Between the floor of a flooded pool cleaner and the sealed box above it is a gap 4.2 mm high, where 0.5 to 0.6 kg must lie to make the machine sink. From the centre of this space, four round posts 14.3 mm thick stand at 41 mm fore and aft and 44 mm to each side; they carry the box and must also keep the weight from sliding. There are 49 mm free ahead and behind and 123 mm to each side. The remains of a moulding sprue, 5 mm across, may hang from the box at the centre. The water is chlorinated or salt, and the yearly need is 30,000.

Half a kilogram in a 4.2 mm gap calls for a dense plate that can lie bare in pool water. Stainless steel 316 needs no coating that could chip. At 4 mm thick it leaves 0.2 mm under the box.

The outline is 96 x 190 mm. Four notches 15 mm wide run in from the front and rear edges round the posts, with about 0.35 mm of play, so the plate drops in from above and can't shift. A 12 mm hole in the middle clears the sprue. The remaining 17,250 mm² weigh 17,250 x 4 x 8.0e-6 = 0.55 kg.

Hole and outline are flat and open, so one stroke of a die pierces and blanks the plate from strip. Tumbling takes off the burr, and passivating cleans the cut edges against rust.

CAD program (FreeCAD, mm):

```python
"""Ballast."""

import FreeCAD as App
import Part
from FreeCAD import Vector

SIDES = (-1, 1)  # right, left
BOX_POSTS = [(x, s * 44) for x in (-14, 68) for s in SIDES]
BALLAST_L, BALLAST_W, BALLAST_T, BALLAST_NOTCH, BALLAST_HOLE = 96, 190, 4, 15, 12  # the hole clears the box's sprue
PACK_X = 27


def round_corners(shape, radius, chosen):
    """Fillet the upright edges whose distances (x, y) from the middle are chosen."""
    edges = [e for e in shape.Edges
             if e.BoundBox.ZLength > BALLAST_T / 2
             and chosen(abs(e.CenterOfMass.x), abs(e.CenterOfMass.y))]
    return shape.makeFillet(radius, edges)


def make_ballast():
    """The robot displaces 6.6 litres and keeps up to 0.3 of air in its hollows; with this plate under the sealed box it sinks, by about 0.25 kg."""
    end, side, half = BALLAST_L / 2, BALLAST_W / 2, BALLAST_NOTCH / 2
    plate = Part.makeBox(BALLAST_L, BALLAST_W, BALLAST_T, Vector(-end, -side, 0))

    # About the middle of the box's posts, with a notch for each.
    for x, y in BOX_POSTS:
        corner = Vector(x - PACK_X - half, y - half, 0)
        plate = plate.cut(Part.makeBox(BALLAST_NOTCH, BALLAST_NOTCH, BALLAST_T, corner))

    # notch roots, notch mouths, then the plate's own corners
    plate = round_corners(plate, 4, lambda x, y: x < end - 1)
    plate = round_corners(plate, 2, lambda x, y: x > end - 0.01 and y < side - 1)
    plate = round_corners(plate, 6, lambda x, y: x > end - 0.01 and y > side - 0.01)

    return plate.cut(Part.makeCylinder(BALLAST_HOLE / 2, BALLAST_T))


result = make_ballast()
Part.show(result)
```
